This cover closes the back of a humanoid's pelvis, below a waist that rolls and turns. Datum: midway between the hip axes, x forward, z up.

- It meets the front cover at x −85.
- Fixing: four M3 threads in a frame plate's rear face at x −94, at y ±41, z −27 and y ±25, z −38.
- The waist's axes cross at x −85, z 25. The torso's lower edge sweeps a sphere of R99.5 about that point.
- A drive of Ø88 rises out of the pelvis there and rolls ±20° about the crossing.
- Inside, a motor of Ø88 reaches back to x −136 at z 25.
- At each hip a drive of Ø88, centred on y ±134, ends 112 behind the hip axis. It swings about that axis, from 34° above level to underneath.
- Dry, indoor use; visible. 40 a year.

Because the torso's edge moves on a sphere, the shell is nearly a ball about the same centre, R97 at most. So about 2.5 or more stays free however the waist rolls or turns.

I print it in PA12 powder and paint it. A mould for a double-curved shell wouldn't pay at 40 a year. The wall is 2, but thins to about 1.3 in a ring some 60 across round the rearmost point. Powder still prints that, and the bosses meet the shell well outside it.

Three openings follow from what moves:
- On top, a slot 96 wide and 148 long, shared with the front cover. The rising drive clears it by 4, and by about 3 at 20° of roll.
- At each side the shell is cut away outboard of y ±62, back to x −116. The swinging hip drive's end sweeps a radius of 114 there.

Four bosses of Ø9 stand on the frame plate. Their M3 heads lie deep in 6.2 mm holes and are reached from behind.

The part in FreeCAD (millimetres):

```python
"""Pelvis shell rear."""

import math
import FreeCAD as App
import Part
from FreeCAD import Vector

RIGHT, LEFT = -1, 1
SIDES = (RIGHT, LEFT)
X = Vector(1, 0, 0)


def bolt_circle(radius, count, start=0.0):
    return [(radius * math.cos(a), radius * math.sin(a)) for a in (math.radians(start + 360 * k / count) for k in range(count))]


def rod(at, way, d, length):
    """A cylinder from a point, for a boss or a hole."""
    return Part.makeCylinder(d / 2, length, at, way)


def in_space(axis, at, u, v):
    return Vector(*{"x": (at, u, v), "y": (u, at, v), "z": (u, v, at)}[axis])


def outline(axis, at, circles):
    """The face inside a belt laid anticlockwise round circles (u, v, radius); u and v are the other two of x, y, z."""
    def spot(c, angle):
        return in_space(axis, at, c[0] + c[2] * math.cos(angle), c[1] + c[2] * math.sin(angle))

    pairs = list(zip(circles, circles[1:] + circles[:1]))
    normals = [math.atan2(b[1] - a[1], b[0] - a[0]) - math.acos((a[2] - b[2]) / math.dist(a[:2], b[:2])) for a, b in pairs]
    edges = []
    for (a, b), before, after in zip(pairs, normals[-1:] + normals[:-1], normals):
        turn = (after - before) % math.tau
        edges.append(Part.Arc(spot(a, before), spot(a, before + turn / 2), spot(a, after)).toShape())
        edges.append(Part.LineSegment(spot(a, after), spot(b, after)).toShape())
    return Part.Face(Part.Wire(edges))


def slab(axis, span, circles):
    """Extrudes an outline along an axis between two limits."""
    return outline(axis, min(span), circles).extrude(in_space(axis, max(span) - min(span), 0, 0))


WAIST_X = -85
WAIST_Z = 25
REDUCER, EYE = 28, 10  # lengths of the waist drive's reducer and eye

FIX_CLEAR = 3.4
FIX_FLOOR = 2.3
FIX_BOSS = 9
FIX_SINK = 6.2

WALL = 2
PELVIS_ROWS = [(-181.5, 15, 35, 10, 2), (-177, -6, 56, 31, 2), (-165, -30, 80, 55, 2), (-145, -51, 101, 76, 2), (-115, -64, 117, 90, 2), (-85, -66, 122, 94, 2), (-55, -63, 117, 90, 2.1), (-25, -60, 96, 77, 2.5),
               (5, -56, 73, 71, 3.1), (30, -49, 55, 68, 4), (46, -30, 34, 64, 4), (54, -10, 12, 54, 4)]


def evened(rows, count):
    """Rows at even steps, on curves that pass through the given ones and never overshoot them."""
    steps = [math.hypot(b[0] - a[0], max(abs(v - u) for u, v in zip(a[1:4], b[1:4]))) for a, b in zip(rows, rows[1:])]
    rates = [[(v - u) / h for u, v in zip(a, b)] for a, b, h in zip(rows, rows[1:], steps)]
    slopes = [rates[0], *([2 * p * q / (p + q) if p * q > 0 else 0 for p, q in zip(a, b)] for a, b in zip(rates, rates[1:])), rates[-1]]
    out = []
    for i in range(count):
        s, k = i * sum(steps) / (count - 1), 0
        while k < len(steps) - 1 and s > steps[k]:
            s, k = s - steps[k], k + 1
        t, h = s / steps[k], steps[k]
        out.append([(1 + 2 * t) * (1 - t) ** 2 * a + t * (1 - t) ** 2 * h * p + t * t * (3 - 2 * t) * b + t * t * (t - 1) * h * q for a, b, p, q in zip(rows[k], rows[k + 1], slopes[k], slopes[k + 1])])
    return out


def closed_curve(points):
    curve = Part.BSplineCurve()
    curve.interpolate(Points=points, PeriodicFlag=True, Parameters=[float(k) for k in range(len(points) + 1)])
    return Part.Wire([curve.toShape()])


def section(z, back, front, half, full):
    points = []
    for c, s in bolt_circle(1, 20, 198):
        r = (abs(c) ** full + abs(s) ** full) ** (-1 / full)
        points.append(Vector((back + front) / 2 + (front - back) / 2 * r * c, half * r * s, z))
    return closed_curve(points)


def body(rows, wall=0.0):
    """A smooth solid along Z through rows. With a wall it is the room inside, whose ends lie as far inside the first and last row."""
    if wall:
        near = [(max(k - 1, 0), min(k + 1, len(rows) - 1)) for k in range(len(rows))]
        walls = [[wall * min(math.hypot(1, (q - p) / (rows[b][0] - rows[a][0])), 2.5) for p, q in zip(rows[a][1:4], rows[b][1:4])] for a, b in near]
        shifts = [wall, *[0] * (len(rows) - 2), -wall]
        rows = [(r[0] + dz, r[1] + w[0], r[2] - w[1], r[3] - w[2], r[4]) for r, w, dz in zip(rows, walls, shifts)]
    return Part.makeLoft([section(*r) for r in evened(rows, 2 * len(rows) - 1)], True, False, False, 8)


WAIST_OUT = 29
WAIST_PLATE = WAIST_X + WAIST_OUT - REDUCER - EYE
PELVIS_FIXES = [(Vector(WAIST_PLATE, s * y, z), -X) for s in SIDES for y, z in ((41, -27), (25, -38))]
HIP_OPENING = [(-84, -40, 32), (-40, -70, 10), (10, -50, 10), (0, 0, 47), (-45, 48, 26), (-77, 35, 36)]
PELVIS_SIDE = 62

along_x = App.Placement(Vector(0, 0, 0), App.Rotation(Vector(0, 0, 1), Vector(0, -1, 0), Vector(1, 0, 0), "ZXY"))
outer = body(PELVIS_ROWS)
outer.Placement = along_x
room = body(PELVIS_ROWS, WALL)
room.Placement = along_x

# Each fix (a point on the frame, and the way out) is a boss with a sunk screw
for at, out in PELVIS_FIXES:
    room = room.cut(rod(at, out, FIX_BOSS, 130))
shell = outer.cut(room)
for at, out in PELVIS_FIXES:
    shell = shell.cut(rod(at - out, out, FIX_CLEAR, 5))
    shell = shell.cut(rod(at + out * FIX_FLOOR, out, FIX_SINK, 130))

shell = shell.cut(slab("z", (WAIST_Z + 45, 130), [(WAIST_X, -26, 48), (WAIST_X, 26, 48)]))  # for the drive that rises into the torso
for s in SIDES:
    shell = shell.cut(slab("y", (s * PELVIS_SIDE, s * 110), HIP_OPENING))

# The half behind the waist's axis
result = shell.common(Part.makeBox(200, 400, 400, Vector(WAIST_X - 200, -200, -200)))
Part.show(result)
```
